The wrist of a painting robot swings in a fork on two hollow aluminium journals. A lip seal guards each bearing against paint dust, and this part gives the seal something hard to run on.

- The journal is 49.99 mm in diameter and rises from a flat shoulder.
- The seal is for a 55 mm shaft and is 4 mm wide. It begins 1 mm from the shoulder.
- Directly behind the seal comes the bearing's inner ring, 50 mm bore and 54 mm outside, which needs a square face to rest on. On one of the two journals a shim of the same diameters lies between. The part must not touch the outer ring.
- Motion: up to ±120 degrees at 300 degrees/s, with abrasive dust at the lip.
- It must not creep on the journal between 5 and 60 °C.
- Two per robot, 400 a year.

Aluminium would soon be grooved by a lip with paint dust under it, so the track is a separate ring of C45, turned, hardened to 55 HRC or more, as seal makers ask where dirt reaches the lip, and ground.

Length follows from the neighbours: 1 mm of gap plus 4 mm of seal is 5 mm. The ring therefore fills the space between the journal's shoulder and the bearing, and its end face locates the inner ring, directly or through the shim. Both ends have 0.5 mm chamfers. The outer one brings the end face down to 54 mm, the same as the inner ring, and leads the seal's lip on.

The bore is 49.94 mm, 0.05 mm smaller than the journal. Aluminium shrinks more than steel: cooling from 20 to 5 °C costs about 0.009 mm, so over 0.04 mm of grip remains. Even on a rigid journal, the hoop stress after pressing would be 0.05/50 × 210,000 = 210 MPa, low for hardened steel with a wall of 2.5 mm.

The part in build123d (millimetres):

```python
"""Fork sleeve."""

from collections import namedtuple
from build123d import *

LEAD_IN, RAMP = 0.5, 1.5
GROOVE = (2, 1.15)
G18 = 9.73
G14 = 13.16  # ISO 228 G 1/4
PITCH = {3: 0.5, 4: 0.7, 5: 0.8, 6: 1, 8: 1.25, G18: 0.907, 12: 1.75, G14: 1.337, 25: 1.5}
POINT = 0.3  # length of a drill's point, in diameters
Bearing = namedtuple("Bearing", "d od width")
B6710 = Bearing(50, 62, 6)
FORK_SEAL = Bearing(55, 63, 4)


def discs(d, points=((0, 0),)):
    with BuildSketch() as sketch:
        with Locations(*points):
            Circle(d / 2)
    return sketch.sketch


def less(whole, *others, plus=()):
    with BuildSketch() as sketch:
        add([whole, *plus])
        for other in others:
            add(other, mode=Mode.SUBTRACT)
    return sketch.sketch


def profile(steps, inside=False):
    """(r, z) along the steps (d, from, to) of a turned piece, with a lead-in on each outside corner, and a ramp for a very low step."""
    sign, points = -1 if inside else 1, []
    for k, (d, low, high) in enumerate(steps):
        for z, way, other in ((low, 1, steps[k - 1] if k else None), (high, -1, steps[k + 1] if k + 1 < len(steps) else None)):
            rise = sign * (d - other[0]) / 2 if other else 9
            if 0 < rise < LEAD_IN:
                points.append((d / 2, z + way * RAMP))
                continue
            c = round(min(LEAD_IN, rise / 3, (high - low) / 3), 1) if rise > 0 else 0
            points += [(d / 2 - sign * c, z), (d / 2, z + way * c)][::way] if c else [(d / 2, z)]
    return points


def section(outside, inside=()):
    bore = profile(inside, True)[::-1] if inside else [(0, outside[-1][2]), (0, outside[0][1])]
    with BuildSketch(Plane.XZ) as sketch:
        Polygon(*profile(outside), *bore, align=None)
    return sketch.sketch


AXES = {"X": Vector(1, 0, 0), "Y": Vector(0, 1, 0), "Z": Vector(0, 0, 1)}
ACROSS = {"X": Plane.YZ, "Y": Plane.XZ, "Z": Plane.XY}
Facing = namedtuple("Facing", "name side outline start end")  # a whole face, open all round
Pocket = namedtuple("Pocket", "name side outline start end fit", defaults=[False])  # fit: its walls are finished to size
Bore = namedtuple("Bore", "name side at d start end fit", defaults=[LEAD_IN])  # fit: the lead-in of one that is finished to size
Chamfer = namedtuple("Chamfer", "name side outline start end")  # on the outer edge of a face
Groove = namedtuple("Groove", "name side at d start end")  # for an O-ring; d is that of its middle


def toward(side):
    return AXES[side[1]] * (1 if side[0] == "+" else -1)


def spot(side, point, level):
    return ACROSS[side[-1]].from_local_coords(point) + AXES[side[-1]] * level


def facing(side, points, level):
    """Places on a face, with z pointing out of it."""
    return [Plane(spot(side, p, level), z_dir=toward(side)).location for p in points]


def prism(axis, sketch, start, end, taper=0):
    """The sketch, drawn at start, carried to end; with a taper it narrows on the way."""
    way = AXES[axis] * (1 if end > start else -1)
    with BuildPart() as solid:
        for face in (Pos(AXES[axis] * start) * (ACROSS[axis] * f) for f in sketch.faces()):
            extrude(face if face.normal_at().dot(way) > 0 else -face, abs(end - start), dir=way)
        if taper:
            draft([f for f in solid.faces() if abs(f.normal_at().dot(way)) < 0.5], Plane(AXES[axis] * start, z_dir=way), taper)
    return solid.part


def drill_size(holes):
    return {"tap": round(20 * (holes.d - PITCH.get(holes.d, 0))) / 20, "ream": round(holes.d) - 0.2}.get(holes.kind, holes.d)


def drill_depth(holes):
    """To the end of the drill's full diameter: past the thread or the reamed length."""
    return abs(holes.end - holes.start) + {"tap": 2 * PITCH.get(holes.d, 0), "ream": 1}.get(holes.kind, 0)


def revolved(points):
    with BuildPart() as solid:
        with BuildSketch(Plane.XZ):
            Polygon(*points, align=None)
        revolve(axis=Axis.Z)
    return solid.part


def hole_shape(feature):
    depth, r = abs(feature.end - feature.start), feature.d / 2
    if isinstance(feature, Bore):
        c = min(feature.fit, depth / 3)
        wall = [(r + c, 0), (r, -c)] if c else [(r, 0)]
        points = [(0, 0), *wall, (r, -depth), (0, -depth)]
    elif feature.kind == "sink":
        points = [(0, 0), (r, 0), (0, -r)]
    elif feature.kind == "flat":
        points = [(0, 0), (r, 0), (r, -depth), (0, -depth)]
    else:
        core, deep = drill_size(feature) / 2, drill_depth(feature)
        points = [(0, 0), (r, 0), (r, -depth), *([(core, -depth), (core, -deep)] if deep > depth else []), (0, -deep - 2 * POINT * core)]
    return revolved(points)


def machine(features):
    """Cuts the features from the part that is being built."""
    for f in features:
        if isinstance(f, (Facing, Pocket)):
            add(prism(f.side[1], f.outline, f.end, f.start), mode=Mode.SUBTRACT)
        elif isinstance(f, Groove):
            add(prism(f.side[1], less(discs(f.d + GROOVE[0], [f.at]), discs(f.d - GROOVE[0], [f.at])), f.end, f.start), mode=Mode.SUBTRACT)
        elif isinstance(f, Chamfer):
            chamfer(faces().sort_by(Axis((0, 0, 0), toward(f.side)))[-1].outer_wire().edges(), abs(f.end - f.start))
        else:
            hole = hole_shape(f)
            with Locations(*facing(f.side, [f.at] if isinstance(f, Bore) else f.points, f.start)):
                add(hole, mode=Mode.SUBTRACT)


FORK_SLEEVE_OUTSIDE, FORK_SLEEVE_INSIDE = [(FORK_SEAL.d, 0, FORK_SEAL.width + 1)], [(B6710.d - 0.06, 0, FORK_SEAL.width + 1)]
outside = FORK_SLEEVE_OUTSIDE
inside = FORK_SLEEVE_INSIDE
features = ()

with BuildPart() as piece:
    revolve(section(outside, inside), Axis.Z)
    machine(features)

result = piece.part
```
